- Holds a slide's ball cage at the front while the chassis member is out, and lets it go when that member returns.
- Datum (mm): a 4 mm rivet through the middle member; distances run backward, heights upward, depths inboard from that member's inner face.
- The member's front edge is notched from 9.2 in front of the rivet, heights −7.1 to 11.1. It has a window from 6 to 35 behind, heights 3.7 to 11.3.
- The cage's web lies at depths 0.05 to 0.45. The edge to hold is 24.7 behind, heights 3.7 to 7; the web is open above that, up to 11.3. Behind the edge it is open from 3.7 to 11.3, and closes again 28.9 behind.
- Returning, a 4 mm pin at height 9 stops 18.8 behind, its end at depth 0.6. The cage must then be free.
- A spring leaf enters from the front and must not snag.
- Dry air; 50,000 a year.

This has to be hook, spring and lead-in at once, so I stamp it from 0.5 mm hard stainless 301, with bends of 2 mm radius and no plating.

The root sits under the rivet. Its front lip bends 30° outboard into the member's notch. That leads the leaf in, and stops the catch from turning on its single rivet.

Backward runs a stem 3.7 mm wide, which passes through the open part of the cage. It widens downward to 7 mm, and that shoulder holds the cage's edge. The tail behind it leans outboard and rests on the back of the cage, so a pull can't draw the hook through.

Between stem and hook the arm rises into a crest, which the pin presses by about 0.6 mm. The hook then swings about 1 mm outboard, into the window and clear of the cage. Over some 13 mm of arm that bends it to about 550 MPa, which hard 301 bears.

The part in CadQuery (millimetres):

```python
"""Cage catch. Hooks the cage at the mouth while the inner member is out; at the lock-out a trip pin presses its crest and lets the cage go.

The hook's tail presses on the back of the cage, so that a pull can't draw it through. The lip leads the release leaf into the mouth.

The origin is on the rivet's axis, at the middle member's inner face; x runs forward, y outboard and z up."""

import math

import cadquery as cq

CORNER_R = 0.6
BLOCK_SHANK = 4
LEAF_T = 0.5
LEAF_R = 2
MOUTH_ANGLE, MOUTH_L, ROOT_FRONT, ROOT_REAR, ROOT_Z = 30, 1.4, 9.4, 6, -7
STEM_L = 9
STEM_Z = 7.3
STEM_TOP = 11
CREST_L = 3.8
CREST_RISE = 10
CREST_FALL = 6
HOOK_NECK = 5.2
HOOK_L = 9
HOOK_Z = 4
RIVET_PLAY = 0.1


def polar(length, angle):
    """A vector in the XY plane."""
    return cq.Vector(length * math.cos(math.radians(angle)), length * math.sin(math.radians(angle)))


def walk(start, heading, t, path, side=0):
    """Places and headings along a strip t thick. A step of the path is a length or (angle, inside radius)."""
    place = cq.Vector(start) + polar(side * t / 2, heading + 90)
    yield place, heading
    for step in path:
        if isinstance(step, tuple):
            angle, r = step
            hand = 1 if angle > 0 else -1
            radius = r + t / 2 - hand * side * t / 2
            spoke = heading - hand * 90
            place, heading = place - polar(radius, spoke) + polar(radius, spoke + angle), heading + angle
        else:
            place += polar(step, heading)
        yield place, heading


def reach(t, path):
    """Where a path that starts along x ends."""
    return list(walk((0, 0), 0, t, path))[-1][0]


def section(start, heading, t, path, z):
    """The section of a bent strip at height z, from the start of its middle line."""
    left, right = ([place for place, _ in walk(start, heading, t, path, side)] for side in (1, -1))
    outline = cq.Workplane("XY").workplane(offset=z).moveTo(left[0].x, left[0].y)
    # out along the left side, across the end and back along the right side
    for step, place in zip([*path, t, *reversed(path)], left[1:] + right[::-1]):
        if isinstance(step, tuple):
            outline = outline.tangentArcPoint((place.x, place.y), relative=False)
        else:
            outline = outline.lineTo(place.x, place.y)
    return outline.close()


def spring_strip(start, heading, runs, r):
    """A bent spring strip with corners rounded to r; each run is (path, z of its lower edge, z of its upper edge)."""
    strip = cq.Workplane("XY")
    for path, low, high in runs:
        strip = strip.union(section(start, heading, LEAF_T, path, low).extrude(high - low))
        *_, (start, heading) = walk(start, heading, LEAF_T, path)
    return strip.edges().filter(lambda edge: abs(edge.Length() - LEAF_T) < 1e-6).fillet(r)


CATCH_ARM = [STEM_L, (CREST_RISE, LEAF_R), CREST_L, (-CREST_RISE - CREST_FALL, LEAF_R), HOOK_NECK]

lip = reach(LEAF_T, [(MOUTH_ANGLE, LEAF_R), MOUTH_L])
runs = [([MOUTH_L, (-MOUTH_ANGLE, LEAF_R), ROOT_FRONT + ROOT_REAR], ROOT_Z, STEM_TOP), (CATCH_ARM, STEM_Z, STEM_TOP), ([HOOK_L], HOOK_Z, STEM_TOP)]
catch = spring_strip(lip + cq.Vector(ROOT_FRONT, -LEAF_T / 2), 180 + MOUTH_ANGLE, runs, CORNER_R / 2)
rivet_hole = cq.Workplane("XZ").circle((BLOCK_SHANK + RIVET_PLAY) / 2).extrude(2 * LEAF_T, both=True)

result = catch.cut(rivet_hole)
```
